Inside a wearable mechanical hand, the wearer's thumb turns an aluminium lever through 56°, and a wheel beside it must pass this on to a closed loop of 1 mm rope at 8 mm radius. Lever and wheel share a 4 mm pivot pin. The lever is 5 mm thick with a root of 6.5 mm radius, and a 3 mm dowel stands 3.5 mm out of its face, 4.9 mm from the pivot on the lever's middle line, toward its far end. There is 4.4 mm between that face and the next wheel. Both ends of the rope are to be tied on this wheel in one knot, 3.6 mm thick, which may lie beside the lever's edge. The wearer puts up to 2.5 N m on the lever. It works dry; 30 hands a year have one each.

The rope pulls with 2.5 N m / 8 mm = 312 N, and the dowel drives with 2.5 N m / 4.9 mm = 510 N. Over 3 by 3.3 mm that is 52 MPa of bearing pressure, which bronze takes and a plastic wheel would not for long. It is a round part, so it is turned from bar; the two holes off the axis are drilled in a jig.

The disc is 4 mm wide, which leaves 0.4 mm of the gap for play. Its groove has a floor of 7.5 mm radius, so that the middle of the rope runs at 8 mm.

Both strands leave the groove through a 2 mm hole, 8.7 mm from the axis. Their knot then lies between 6.9 and 10.5 mm out and clears the lever's 6.5 mm root. To clear the lever's arm too, the hole lies 75° round from the dowel: the knot stays 8.7 mm × sin 75° - 1.8 mm = 6.6 mm from the lever's middle line, and the lever's edge is nowhere more than 6.5 mm from it. The rim, 10.2 mm in radius, keeps 0.5 mm of metal outside that hole. The bore is 4.05 mm and the dowel's hole 3.05 mm, so that the wheel slips on by hand.

The part in CadQuery (millimetres):

```python
"""Thumb wheel."""

from math import cos, radians, sin
import cadquery as cq

PIN_BORE = 3.05
ROPE_D = 1
ANCHOR_D = 2
DRUM_R, DRUM_DISC = 8, 4  # the rope's radius, and the grooved disc's width
DRUM_GROOVE, GROOVE_W = 1.6, 2.2
WHEEL_ANCHOR = 0.7
ANCHOR_WALL = 0.5
WHEEL_BORE = 4.05
WHEEL_KNOT_TURN = 75
DRIVE_PIN_R = 4.9


def drum_rim(radius, anchor):
    return radius + anchor + ANCHOR_D / 2 + ANCHOR_WALL


def drive_pin_hole():
    a = radians(-WHEEL_KNOT_TURN)
    return DRIVE_PIN_R * cos(a), DRIVE_PIN_R * sin(a)


rim, root = drum_rim(DRUM_R, WHEEL_ANCHOR), DRUM_R - ROPE_D / 2
low, high = DRUM_GROOVE - GROOVE_W / 2, DRUM_GROOVE + GROOVE_W / 2

result = (
    cq.Workplane("XZ")
    .polyline([(0, 0), (rim, 0), (rim, low), (root, low), (root, high), (rim, high), (rim, DRUM_DISC), (0, DRUM_DISC)])
    .close()
    .revolve(360, (0, 0), (0, 1))
    .faces(">Z")
    .workplane(origin=(0, 0, DRUM_DISC))
    # The knot lies on the disc's upper face, toward x.
    .pushPoints([(DRUM_R + WHEEL_ANCHOR, 0)])
    .hole(ANCHOR_D)
    .pushPoints([(0, 0)])
    .hole(WHEEL_BORE)
    .pushPoints([drive_pin_hole()])
    .hole(PIN_BORE)
)
```
